Please design the bottom of a small control cabinet that hangs beside a moulding press. 200 a year.

Datum is the floor's underside. The cabinet's three walls are one bent sheet of 1.5 mm, 400 mm wide and 370 mm deep outside, whose lower edge ends 25 mm above the datum. At the front a fixed frame stands on the floor, 22 mm behind the cabinet's front line; the left wall ends behind it, and the right wall runs on to the front line. The door's lower edge swings past 39 mm above the datum. The floor has to join the walls, close the front below the door and keep out oil mist.

No equipment stands on the floor and the cabinet hangs on its side wall, so the floor carries only a dropped tool. Cables enter elsewhere. The cabinet is coated as one piece after joining.

Turning up all four edges makes the floor a pan that solves three things at once: it laps the walls, closes the front below the door, and is stiff without ribs.

The rims are 35 mm high. That gives a 10 mm lap over the walls, which makes an easy weld, and leaves 4 mm under the door's edge. The pan is 403 x 373 mm outside, so its 1.5 mm rims fit round the 400 x 370 mm walls.

DC01 sheet matches the walls in thickness, so both take the same weld heat. The bends have a 6 mm inside radius. The four corners are cut free for bending and welded shut before coating, so no mist gets in there. There are no holes.

The pan alone would not make the front tight. Mist passes the 4 mm under the door and reaches the frame's foot, which only rests on the floor, only touches the left rim and, below the right wall's edge, ends 1.5 mm short of the right rim. So after coating, that foot gets a bead of oil-resistant sealant from inside, along its whole length and up both ends to the walls' lower edges, filling the 1.5 mm gap on the right.

The blank is laser-cut, and brushed while it is still flat because it is too large for a deburring drum.

CAD program (build123d, mm):

```python
"""Cabinet floor."""

from build123d import *

def pair(half, middle=0):
    return (middle - half, middle + half)


SKIN = 1.5
CABINET_W = 400
CABINET_FRONT = -230
CABINET_BACK = 140
PAN_H = 35
PAN_R = 6


def outline(corners):
    """A polygon; a third number rounds that corner."""
    with BuildSketch() as sketch:
        Polygon(*[corner[:2] for corner in corners], align=None)
        for u, v, radius in (corner for corner in corners if len(corner) == 3):
            fillet(sketch.vertices().sort_by_distance((u, v, 0))[0], radius)
    return sketch.sketch


def folded(points, thickness, radii=None):
    """The section of a bent sheet that lies to the left of the points; inside radii are one thickness unless given."""
    points = [Vector(point) for point in points]
    ways = [(b - a).normalized() for a, b in zip(points, points[1:])]
    near, far = [], []
    for point, a, b, radius in zip(points, ways[:1] + ways, ways + ways[-1:], [0, *(radii or [thickness] * (len(points) - 2)), 0]):
        other = point + Vector(-a.Y - b.Y, a.X + b.X) * (thickness / (1 + a.dot(b)))
        left = a.cross(b).Z > 0
        near.append((point.X, point.Y, radius + thickness * left)[: 3 if radius else 2])
        far.append((other.X, other.Y, radius + thickness * (not left))[: 3 if radius else 2])
    return outline(near + far[::-1])


def prism(sketch, axis, span, mode=Mode.ADD):
    """Extrudes a sketch in (y, z), (x, z) or (x, y) over a span of the axis X, Y or Z."""
    plane, way = {"X": (Plane.YZ, Vector(1, 0, 0)), "Y": (Plane.XZ, Vector(0, 1, 0)), "Z": (Plane.XY, Vector(0, 0, 1))}[axis]
    extrude(Pos(way * span[0]) * (plane * sketch), amount=span[1] - span[0], dir=way, mode=mode)


def block(xs, ys, zs, mode=Mode.ADD):
    with Locations((min(xs), min(ys), min(zs))):
        Box(abs(xs[1] - xs[0]), abs(ys[1] - ys[0]), abs(zs[1] - zs[0]), align=Align.MIN, mode=mode)


def pan(xs, ys, height, radius):  # the corner seams and reliefs are welded shut before coating; drawn as bent
    """A sheet on z = 0 with all four edges bent up."""
    zone = radius + SKIN + 0.5
    for (a, b), axis, span in ((xs, "Y", ys), (ys, "X", xs)):
        prism(folded([(a, height), (a, 0), (b, 0), (b, height)], SKIN, (radius, radius)), axis, (span[0] + zone, span[1] - zone))
    for x in (xs[0], xs[1] - SKIN):
        block((x, x + SKIN), (ys[0] + SKIN + 0.3, ys[1] - SKIN - 0.3), (zone, height))
    for y in (ys[0], ys[1] - SKIN):
        block((xs[0] + SKIN + 0.3, xs[1] - SKIN - 0.3), (y, y + SKIN), (zone, height))


with BuildPart() as floor:  # after coating, the door frame's foot is sealed to it from inside
    pan(pair(CABINET_W / 2 + SKIN), (CABINET_FRONT - SKIN, CABINET_BACK + SKIN), PAN_H, PAN_R)

result = floor.part
```
